Incubated cells need air, yet nothing may get in or spill. Design the screw closure that seals a culture flask's neck and lets it breathe through a filter.

Neck, in mm down from its rim:
- Clear polystyrene, 29.6 outside, wall 1.4; flat rim from 27.8 to 29.2 across.
- Bore 26.8 at the mouth, narrowing 0.5° a side, with a 0.5 lead-in at 30°.
- Two-start thread, 32 outside, pitch 3, from 3 to 12 down; the flask's body begins at 25.5.

Also:
- Filter: bought polyethylene membrane, 23.5 × 0.2, to be fixed at its edge and kept clear of the neck.
- At least 40 mm² of open vent.
- Off in 2 turns, at no more than 1 N·m, with wet gloves.
- Neighbouring caps in a stack sit 49 apart.
- Low lasting stress in the neck, which is wiped with ethanol.
- Gamma sterilising, 4 to 60 °C.
- Two million a year.

HDPE suits this closure: it stands gamma, gives against a brittle neck, and a polyethylene membrane heat seals to it. I mould seal and thread in one piece, so no liner is needed.

A lip 0.9 mm thick and 4.6 mm long enters the bore. Only a bead 3.6 mm from its root presses, by 0.15 mm a side, so the lip bends and the neck's stress stays low, an estimated 3 to 4.5 MPa. The rim then meets a flat seat, which stops the travel. In the mould the inner core draws first, and the lip can flex inward as the threaded core unscrews past the bead.

Inside the lip a flat shoulder takes the outer 2.25 mm of the membrane, out of the neck's reach. Above it a 0.3 mm plenum feeds two rings of slots. Their draft narrows them inward, to about 54 mm² open. Four spokes back the membrane.

Seventy-six ribs, 0.35 mm proud, give wet gloves a grip. The cap is 37.8 mm across, so stacked caps clear each other by 11 mm.

The part in FreeCAD (millimetres):

```python
"""Cap, open end down: z runs up from the edge of its skirt, and the neck's rim seats at z = 18.8.

neck_l and thread_from are measured up the neck from its root, 28 below the rim.
"""

import FreeCAD as App
import Part
from FreeCAD import Vector
from math import cos, radians, tan

draft_angle = 1
slope = tan(radians(draft_angle))
lead_in = 0.5
lead_angle = 30
lead_l = lead_in / tan(radians(lead_angle))
neck_l = 28
bore_d = 26.8
bore_draft = 0.5
thread_d = 32
thread_from = 16
cap_h, cap_d, cap_draft, cap_r = 21.2, 36.9, 1.2, 1.3
band_d, band_h, band_bevel = 37.8, 2, 0.3
ribs, rib_d, rib_h = 76, 1.1, 0.35
field_d, field_depth, pip_d, pip_tip_d = 26.6, 0.3, 2, 1.6
vent_radii = (6.3, 3.4)
vent_w = 1.5
vent_draft = 3
spoke_w = 2.2
seat_z, seat_bevel, entry_d, entry_step = 18.8, 0.6, 33.4, 0.3
seal_h, seal_t, seal_tip, seal_root, seal_draft = 4.6, 0.9, 0.5, 0.3, 2  # a thin lip that plugs the bore
seal_at, seal_land, seal_press = 3.6, 0.3, 0.15  # only its bead presses, far from the root
plenum_d = 19
plenum_h = 0.3
cap_at = neck_l - seat_z  # along the neck, screwed home
cap_thread_from, cap_thread_to = thread_from - cap_at, seat_z - seat_bevel
axis = Vector(0, 0, 1)


def turned(points):
    """A solid of revolution about the z axis; the (radius, height) points are closed to the axis."""
    outline = [(0, points[0][1]), *points, (0, points[-1][1]), (0, points[0][1])]
    profile = Part.Face(Part.makePolygon([Vector(r, 0, z) for r, z in outline]))
    return profile.revolve(Vector(0, 0, 0), axis, 360)


def bore_r(down):
    """The radius of the neck's bore, that far down from the rim."""
    return bore_d / 2 - down * tan(radians(bore_draft))


def cap_room():
    """The inside of the cap: thread, ring seat, sealing lip with its bead, membrane shoulder and plenum."""
    r, lip_r, bead_r = thread_d / 2, bore_r(seal_h), bore_r(seal_at) + seal_press
    bead_z, inner_r = seat_z - seal_at, lip_r - seal_t
    tip_r = inner_r + seal_h * tan(radians(seal_draft))
    return turned([(entry_d / 2, 0), (r + entry_step, cap_thread_from - entry_step), (r, cap_thread_from), (r, cap_thread_to),
                   (r - seat_bevel, seat_z), (lip_r + seal_root, seat_z), (lip_r, seat_z - lead_l),
                   (lip_r, bead_z + seal_land + lead_l), (bead_r, bead_z + seal_land), (bead_r, bead_z),
                   (tip_r + seal_tip, seat_z - seal_h), (tip_r, seat_z - seal_h), (inner_r, seat_z - seal_root), (inner_r - seal_root, seat_z),
                   (plenum_d / 2, seat_z), (plenum_d / 2 - plenum_h, seat_z + plenum_h)])


skirt_r, field_z, sunk = cap_d / 2, cap_h - field_depth, rib_d / 2 - rib_h
top_r = skirt_r - (cap_h - band_h) * tan(radians(cap_draft))

# Path of a rib: up the skirt, round the bend and in over the top
foot = Vector(skirt_r - sunk, 0, band_h / 2)
corner = Vector(top_r - sunk, 0, cap_h - sunk)
end = Vector(field_d / 2 - sunk / 2, 0, cap_h - sunk)
up = (corner - foot).normalize()
inward = Vector(-1, 0, 0)
bend_r = cap_r - sunk
half_turn = up.getAngle(inward) / 2
bend_from = corner - up * (bend_r * tan(half_turn))
bend_mid = corner + (inward - up).normalize() * (bend_r / cos(half_turn) - bend_r)
bend_to = corner + inward * (bend_r * tan(half_turn))
path = Part.Wire([
    Part.LineSegment(foot, bend_from).toShape(),
    Part.Arc(bend_from, bend_mid, bend_to).toShape(),
    Part.LineSegment(bend_to, end).toShape(),
])
# The circle faces down, which keeps the seam of the rib inside the cap
section = Part.Wire([Part.makeCircle(rib_d / 2, foot, up * -1)])
rib = path.makePipeShell([section], True, False)

cap = turned([(band_d / 2, 0), (band_d / 2 - band_h * slope, band_h - band_bevel), (skirt_r, band_h), (top_r, cap_h)])
cap = cap.makeFillet(cap_r, [e for e in cap.Edges if e.BoundBox.ZMin > cap_h - 0.01])
# Grip ribs run up the skirt and over the edge, to a smooth field with the gate in its middle
cap = cap.multiFuse([rib.rotated(Vector(0, 0, 0), axis, i * 360 / ribs) for i in range(ribs)])
cap = cap.cut(turned([(field_d / 2 - field_depth, field_z), (field_d / 2 + field_depth, field_z + rib_d)]))
cap = cap.fuse(turned([(pip_d / 2, field_z), (pip_tip_d / 2, cap_h + rib_h)]))
cap = cap.cut(cap_room())

# Vent: two rings of slots between four spokes
vent_z = seat_z + plenum_h
vent_h = field_z - vent_z
inset = vent_h * tan(radians(vent_draft))  # the slots narrow downwards
spoke = Part.Face(Part.makePolygon([
    Vector(-field_d / 2, -spoke_w / 2 - inset, vent_z),
    Vector(-field_d / 2, spoke_w / 2 + inset, vent_z),
    Vector(-field_d / 2, spoke_w / 2, field_z),
    Vector(-field_d / 2, -spoke_w / 2, field_z),
    Vector(-field_d / 2, -spoke_w / 2 - inset, vent_z),
])).extrude(Vector(field_d, 0, 0))
cross_spoke = spoke.rotated(Vector(0, 0, 0), axis, 90)
for r in vent_radii:
    outer = Part.makeCone(r + vent_w / 2 - inset, r + vent_w / 2, vent_h, Vector(0, 0, vent_z))
    inner = Part.makeCone(r - vent_w / 2 + inset, r - vent_w / 2, vent_h, Vector(0, 0, vent_z))
    cap = cap.cut(outer.cut(inner).cut(spoke).cut(cross_spoke))

result = cap
Part.show(result)
```
